On a sweeping robot, a blower draws air up out of a removable dust box through the fixed hood above it. The joint between the two has to be closed each time the box is pushed in.

- The hood's underside is a flat aluminium strip, 492 mm long and 23.5 mm deep, 4 mm above the box's smooth plastic top.
- The air port is 60 × 10 mm with 4.5 mm corners, 62 mm left of the middle and 11 mm behind the strip's front edge.
- The box is 444 mm wide. It slides in horizontally from the front, under the seal, several times a day.
- Up to 5 kPa of suction, dry dust.
- 1,200 a year.

The box slides along the seal instead of pressing up against it. Rubber would grip and roll up, while felt slides and still holds back dust. A little air leaking through it does no harm at 5 kPa.

The felt is 5 mm thick in a 4 mm gap, so it is squeezed by a fifth. It is bonded to the hood, where it stays clean when the box is washed.

A strip of 444 × 22 mm runs over the full width of the box. It closes the gap along the whole top, not just at the port, and holds the box down evenly. The port is cut through it at full size, with 6 mm of felt left in front and behind. One flat outline with one hole is a single stroke of a steel-rule die.

The part in build123d (millimetres):

```python
"""Dust seal. Felt under the hood's flat strip, along which the dust box slides home.
x runs from the middle to the left, y to the rear; the strip's front edge is at y = -277.
The box slides on the face at z = 0, and the face at z = 5 is bonded to the hood."""

from build123d import *

CUT = Mode.SUBTRACT
ROLLER_Z = 52
HOOD_R = 34
BRIM_Z = ROLLER_Z + HOOD_R
DUST_PORT = (62, -266, 60, 10, 4.5)
BOX_X = 222
BOX_Z = (42, 80)


def outline(corners):
    """A face from (u, v) or (u, v, corner radius)."""
    face = Face(Wire.make_polygon([c[:2] for c in corners]))
    for u, v, radius in (c for c in corners if len(c) == 3):
        face = face.fillet_2d(radius, [face.vertices().sort_by_distance((u, v, 0))[0]])
    return face if face.normal_at().Z > 0 else -face


def oblong(u, v, wide, high, radius):
    return [(u + a * wide / 2, v + b * high / 2, radius) for a, b in ((-1, -1), (1, -1), (1, 1), (-1, 1))]


with BuildPart() as seal:
    with BuildSketch():
        add(outline(oblong(0, DUST_PORT[1], 2 * BOX_X, 22, 2)))
        add(outline(oblong(*DUST_PORT)), mode=CUT)
    extrude(amount=BRIM_Z - BOX_Z[1] - 1)

result = seal.part
```
